Each of a treatment table's two lifting columns must stand lower than the base frame, so that the pad comes down far enough for a patient to transfer. This part hangs the column from the frame.

Datum: centre of the column's foot, on its underside.

- Column foot: 120 mm square, with four M8 threads at ±35 mm both ways.
- Frame: two parallel bars, 38.1 mm wide, with centre lines at ±120 mm and undersides 96 mm above the datum. Each takes M8 screws from below at ±80 mm along its length.
- Room: the floor is 38 mm below the datum; keep 25 mm of it free, screw heads included.
- Load: 2750 N down, and 760 N m tilting the column along the bars when a heavy patient sits on a corner.
- Indoor use with wet mopping. 48 a year.

The shape follows from the 96 mm drop: a floor under the column, two webs up, and two flanges under the bars. One strip of 6 mm sheet, laser cut and bent four times, does this without welding.

The floor is the critical place. 760 N m over 95 mm, from the foot's edge to the far screws, pulls each of two screws with 4 kN. Between webs 164 mm apart, with the floor taken as built in, that gives 134 N m on 100 mm of width, or about 223 MPa. Mild steel of 235 MPa would have no margin, so I use S355.

The bends have 14 mm inside radius, over twice the sheet, which suits this steel. The floor is still flat to 65 mm from the centre, so the 60 mm half-width of the foot sits level. The cradle is 200 mm wide, which leaves 20 mm beyond the flange screws. Sheet and button heads take about 10 mm below the column, leaving 27 mm. Powder coating protects it from mopping.

The model, in build123d:

```python
"""Column cradle."""

import math
from typing import NamedTuple
from build123d import *

DOWN = (0, 0, -1)
BOTH = (-1, 1)
ON = (Align.CENTER, Align.CENTER, Align.MIN)
PITCH = {3: 0.5, 4: 0.7, 5: 0.8, 6: 1, 8: 1.25, 12: 1.75}
CLEAR = {3: 3.4, 4: 4.5, 5: 5.5, 6: 6.6, 8: 9, 12: 13}
DRILL_POINT = 118
LEAD_IN = 0.4
STEEL_T = 6
CRADLE_SPAN = 120
CRADLE_W, CRADLE_R, CRADLE_DROP, CRADLE_WEB, CRADLE_END, CRADLE_BOLT = 200, 14, 96, 82, 145, 80
COLUMN_BOLT = 35


class Bore(NamedTuple):
    """A hole from its mouth along a direction. Kinds: drill, tap, ream, flat (a flat floor), seat (a close fit with a flat floor), sink."""
    at: tuple
    along: tuple
    d: float
    depth: float
    kind: str = "drill"
    blind: bool = False
    pitch: float = 0

    @property
    def pilot(self):
        """Diameter and depth of the drill that goes first."""
        if self.kind == "tap":
            return round(self.d - self.pitch + 0.01, 1), self.depth + 3 * self.pitch * self.blind
        if self.kind == "ream":
            return round(self.d - 0.2, 1), self.depth + 1 * self.blind
        return self.d, self.depth


def bores(mouths, along, d, depth, kind="drill", blind=False, pitch=0):
    return [Bore(tuple(at), along, d, depth, kind, blind, pitch or (PITCH[d] if kind == "tap" else 0)) for at in mouths]


def cut(holes):
    """Cuts the holes in the part that is being built; close fits get their lead-in."""
    for hole in holes:
        with Locations(Plane(hole.at, z_dir=hole.along)):
            if hole.kind == "sink":
                Cone(hole.d / 2, 0, hole.depth, align=ON, mode=Mode.SUBTRACT)
                continue
            Cylinder(hole.d / 2, hole.depth, align=ON, mode=Mode.SUBTRACT)
            if hole.kind in ("ream", "seat"):
                Cone(hole.d / 2 + LEAD_IN, hole.d / 2 - LEAD_IN, 2 * LEAD_IN, align=ON, mode=Mode.SUBTRACT)
            if hole.blind:
                d, depth = hole.pilot
                Cylinder(d / 2, depth, align=ON, mode=Mode.SUBTRACT)
                with Locations((0, 0, depth)):
                    Cone(d / 2, 0, d / 2 / math.tan(math.radians(DRILL_POINT / 2)), align=ON, mode=Mode.SUBTRACT)


def corners(x, y, z=0):
    return [(s * x, t * y, z) for s in BOTH for t in BOTH]


def outline(points, plane=Plane.XY):
    """A closed sketch through (x, y) or (x, y, corner radius)."""
    with BuildSketch(plane) as shape:
        with BuildLine():
            Polyline([p[:2] for p in points], close=True)
        make_face()
        for x, y, r in (p for p in points if len(p) > 2 and p[2]):
            fillet(shape.vertices().sort_by_distance((x, y, 0))[0], r)
    return shape.sketch


def strip(points, t, r, plane):
    """The section of a bent sheet of thickness t about a middle line with square bends of inside radius r."""
    ways = [(Vector(b) - Vector(a)).normalized() for a, b in zip(points, points[1:])]
    sides = {1: [], -1: []}
    for k, point in enumerate(points):
        before, after = ways[max(k - 1, 0)], ways[min(k, len(ways) - 1)]
        turn = round(before.cross(after).Z)
        across = Vector(-before.Y, before.X) + (Vector(-after.Y, after.X) if turn else Vector())
        for side, edge in sides.items():
            p = Vector(point) + across * (side * t / 2)
            edge.append((p.X, p.Y, (r if turn == side else r + t) if turn else 0))
    return outline(sides[1] + sides[-1][::-1], plane)


CRADLE_HALF = [(CRADLE_WEB, -STEEL_T / 2), (CRADLE_WEB, CRADLE_DROP - STEEL_T / 2), (CRADLE_END, CRADLE_DROP - STEEL_T / 2)]
CRADLE_LINE = [(-y, z) for y, z in CRADLE_HALF[::-1]] + CRADLE_HALF

with BuildPart() as cradle:
    extrude(strip(CRADLE_LINE, STEEL_T, CRADLE_R, Plane.YZ), CRADLE_W / 2, both=True)
    cut(bores(corners(COLUMN_BOLT, COLUMN_BOLT) + corners(CRADLE_BOLT, CRADLE_SPAN, CRADLE_DROP), DOWN, CLEAR[8], STEEL_T))

result = cradle.part
```
